A small camera drone needs its underside closed below the video board. Datum: the frame's lower edge is z = 0, up positive; x = 0 is the centreline, y runs to the tail.
- Frame edge: 44.5 mm wide, y -29.6 to 69.6; inner wall faces at x = ±21.
- Two frame bosses end at z = 1.8, at (0, -25.5) and (0, 60), cored for 1.7 x 5 screws.
- Side walls are open downward at y = 35. Close them up to z = 2.0 over 9.6 mm at -x (USB-C), and up to z = 3.4 over 11.8 mm at +x (microSD).
- The board's underside, z = 5.6, needs support at (±11, 43.8).
- A downward camera, 8.5 mm square with a 5 mm lens 0.6 mm proud, sits at (0, 51).
- A finned heat sink, 30 x 28 mm about (0, 0), ends at z = 0.3 and sheds about 1.2 W.
- Grass and grit outside; 60,000 a year.

The part is a lid that also has to locate, support and ventilate, so I mould it in ABS as one 0.9 mm plate with everything standing on its inner face. That face is also the parting plane.

- Four lips, 1.4 mm high, stand 0.1 mm inside the frame's walls and locate the lid sideways.
- Two tabs fill the open bottoms of the socket windows, so the frame needs no slides there.
- Two posts reach z = 5.6 and hold the board's tail from below.
- A low square wall locates the camera. The hole below it flares 30° outward to 6.4 mm, to keep the view free.
- The screw heads sink into 3.6 mm wells with 0.9 mm of plastic above them, so nothing protrudes underneath.
- Eight slots of 11.2 x 2.6 mm lie under the heat sink. They leave a 5.6 mm rib along the middle.
- A 0.3 mm chamfer breaks the outer edge.

CAD program (build123d, mm):

```python
"""Belly cover. z = 0 is the frame's lower edge. The heights among the constants are the aircraft's own, in which that edge lies at HULL_FOOT."""

from math import atan2, copysign, cos, radians, sin, tan
from typing import NamedTuple
from build123d import *

LEFT, RIGHT = SIDES = (1, -1)
WALL, SMALL_WALL = 0.9, 1.15  # of the plate and over the screw heads; of the lips and the wall round the camera
DRAFT, FINE_DRAFT = 1.0, 0.8
PLAY = 0.1  # a side, between mouldings
CLEAR = 1.9
SINK = 3.6
SCREW_CUP = SINK + 2 * WALL + 0.2


class Arm(NamedTuple):
    """The aircraft's folding arm. Only its eye_top counts here: it gives the height of the frame's upper edge, from which the frame's sides taper down to this lid."""

    motor: tuple  # middle of the motor's mounting face
    length: float
    sweep: float  # from outboard, toward the tail
    lean: tuple  # of the motor: outboard, forward
    eye_top: float
    plan: tuple  # corners of one side: x, y, radius
    top: tuple  # x, z, radius
    seam: tuple  # x, z, radius
    leg: tuple  # sections: z, from x, to x, width, corner radius
    screws: tuple  # x, y, height of the seam there
    light: float  # x of the light in the arm's top
    mark: float  # x of the pip that calls for an anticlockwise propeller

    @property
    def hinge(self):
        return self.motor[0] - self.length * cos(radians(self.sweep)), self.motor[1] - self.length * sin(radians(self.sweep))


FRONT_SPAN = 160
WHEELBASE = 125
FRONT_LENGTH = 59
EYE_R = 6
FRONT = Arm(
    motor=(FRONT_SPAN / 2, -WHEELBASE / 2, 47), length=FRONT_LENGTH, sweep=-30, lean=(2, 0), eye_top=56,
    plan=((-EYE_R, EYE_R, EYE_R), (38, EYE_R, 22), (FRONT_LENGTH - 2, 15, 4), (FRONT_LENGTH + 12.3, 10.8, 3), (FRONT_LENGTH + 15.2, 4.5, 3)),
    top=((-20, 56, 0), (14, 56, 100), (32, 55.1, 25), (50, 46.5, 20), (85, 46.2, 0)),
    seam=((-20, 43.6, 0), (10, 43.6, 60), (33, 42.2, 40), (55, 34.8, 12), (85, 34.8, 0)),
    leg=((41.5, 35.5, 55.3, 10.6, 3), (37.5, 40.2, 55.2, 10.3, 3), (34.5, 41.6, 55.1, 10.1, 3), (31, 42.1, 54.8, 9.8, 3), (4.2, 42.6, 52.4, 7.8, 2.4), (1.3, 44.8, 50.6, 5.6, 2)),
    screws=((13, 0, 43.4), (33.5, 0, 41.8), (FRONT_LENGTH - 6.5, -8, 35.7), (FRONT_LENGTH - 1, 10.6, 34.8)), light=26, mark=36,
)
RETAINER_GAP, RETAINER_T = 0.2, 1.3
RETAINER_TOP = RETAINER_GAP + RETAINER_T
TAIL_Y = 70
SEAM_Z = FRONT.eye_top + RETAINER_TOP
HULL_W, HULL_FRONT, HULL_FOOT, HULL_DRAFT, HULL_WALL = 45.2, -30, 22.2, 0.6, 1.25
BELLY_SCREWS, BELLY_BOSS_Z = [(0, -25.5), (0, 60)], 24
BELLY_VENTS, BELLY_VENT = [(x, y) for x in (-8.4, 8.4) for y in (-9, -2, 5, 12)], (11.2, 2.6)
SOCKETS_Y = 35
SOCKET_WINDOWS = [(RIGHT, 9.6, 24.2, 28.1), (LEFT, 11.8, 25.6, 28.1)]  # USB-C, 8.94 x 3.26, and microSD, 11 wide: side, width, from z, to z
VIDEO_BOARD = (41.2, 68, 0.8)
VIDEO_BOARD_TOP = 28.6
VIDEO_RESTS, VIDEO_REST_D = [(-11, 43.8), (11, 43.8)], 2.4  # deck and belly hold the board's tail between them
FLOW_CAMERA, FLOW_CAMERA_Y, FLOW_LENS = (8.5, 8.5, 4.5), 51, 5
ADD = Mode.ADD
CUT = Mode.SUBTRACT


def rectangle(width, length, radius=0, at=(0, 0)):
    return [(at[0] + a * width / 2, at[1] + b * length / 2, radius) for a, b in ((-1, -1), (1, -1), (1, 1), (-1, 1))]


def between(x0, x1, y0, y1, radius=0):
    return rectangle(abs(x1 - x0), abs(y1 - y0), radius, ((x0 + x1) / 2, (y0 + y1) / 2))


def outline(corners, grow=0.0, plane=Plane.XY):
    """A sketch face through corners (u, v, radius), grown by the same amount all round."""
    if sum(a[0] * b[1] - b[0] * a[1] for a, b in zip(corners, [*corners[1:], corners[0]])) < 0:
        corners = corners[::-1]
    points, bends, edges = [Vector(c[0], c[1]) for c in corners], [], []
    for k, point in enumerate(points):
        come, go = (point - points[k - 1]).normalized(), (points[(k + 1) % len(points)] - point).normalized()
        turn = atan2(come.cross(go).Z, come.dot(go))
        point += Vector(come.Y + go.Y, -come.X - go.X) * (grow / (1 + come.dot(go)))
        radius = corners[k][2] and max(corners[k][2] + copysign(1, turn) * grow, 0.2)
        run = radius * tan(abs(turn) / 2)
        bends.append((point - come * run, point + (go - come).normalized() * (radius / cos(turn / 2) - radius), point + go * run))
    for (start, middle, end), following in zip(bends, [*bends[1:], bends[0]]):
        if (end - start).length > 1e-6:
            edges.append(Edge.make_three_point_arc(start, middle, end))
        if (following[0] - end).length > 1e-6:
            edges.append(Edge.make_line(end, following[0]))
    return plane * Face(Wire(edges))


def block(corners, root, tip, grow=0.0, draft=DRAFT, mode=ADD, plane=Plane.XY):
    """An outline extruded from root to tip, narrowing by its draft."""
    ends = (root, grow), (tip, grow - abs(tip - root) * tan(radians(draft)))
    return loft([outline(corners, g, plane.offset(z)) for z, g in ends], ruled=True, mode=mode)


def boss(at, diameter, root, tip, draft=FINE_DRAFT, mode=ADD, plane=Plane.XY):
    """A round post from root to tip, narrowing by its draft."""
    seat = Plane(plane.from_local_coords((at[0], at[1], root)), plane.x_dir, plane.z_dir * copysign(1, tip - root))
    height, radius = abs(tip - root), diameter / 2
    return add(Solid.make_cone(radius, radius - height * tan(radians(draft)), height, seat) if draft else Solid.make_cylinder(radius, height, seat), mode=mode)


def post(at, diameter, root, tip, mode=ADD):
    """A round post that has that diameter at its tip."""
    return boss(at, diameter + 2 * abs(tip - root) * tan(radians(FINE_DRAFT)), root, tip, mode=mode)


def hole(at, diameter, mouth, floor, draft=0.0, plane=Plane.XY):
    return boss(at, diameter, mouth, floor, draft, CUT, plane)


HULL = between(-HULL_W / 2, HULL_W / 2, HULL_FRONT, TAIL_Y, 2)
HULL_TAPER = (HULL_FOOT - SEAM_Z) * tan(radians(HULL_DRAFT))

inner = HULL_W / 2 + HULL_TAPER - HULL_WALL - PLAY
with BuildPart() as belly:
    block(HULL, 0, -WALL, HULL_TAPER)
    chamfer(belly.edges().group_by(Axis.Z)[0], 0.3)
    for side in SIDES:
        for y0, y1 in ((-24, -14), (48, 62)):
            block(between(side * inner, side * (inner - SMALL_WALL), y0, y1), -0.1, 1.4)
    for side, width, foot, _ in SOCKET_WINDOWS:
        block(between(side * (inner - PLAY), side * (HULL_W / 2 + HULL_TAPER - 0.05), SOCKETS_Y - width / 2, SOCKETS_Y + width / 2), -0.1, foot - HULL_FOOT, draft=0.6)
    for at in VIDEO_RESTS:
        post(at, VIDEO_REST_D - 0.6, -0.1, VIDEO_BOARD_TOP - VIDEO_BOARD[2] - HULL_FOOT)
    block(rectangle(*FLOW_CAMERA[:2], 0.2, (0, FLOW_CAMERA_Y)), -0.1, 2, SMALL_WALL)
    block(rectangle(*FLOW_CAMERA[:2], 0, (0, FLOW_CAMERA_Y)), 2, 0, 0.08, 0, CUT)
    hole((0, FLOW_CAMERA_Y), FLOW_LENS + 1.4, -WALL, 0.1, 30)
    for at in BELLY_SCREWS:
        boss(at, SCREW_CUP, -0.1, BELLY_BOSS_Z - HULL_FOOT)
        hole(at, SINK, -WALL, BELLY_BOSS_Z - HULL_FOOT - WALL)
        hole(at, CLEAR, -WALL, 3)
    for at in BELLY_VENTS:
        block(rectangle(*BELLY_VENT, 1.2, at), 1, -2, draft=0, mode=CUT)

result = belly.part
```
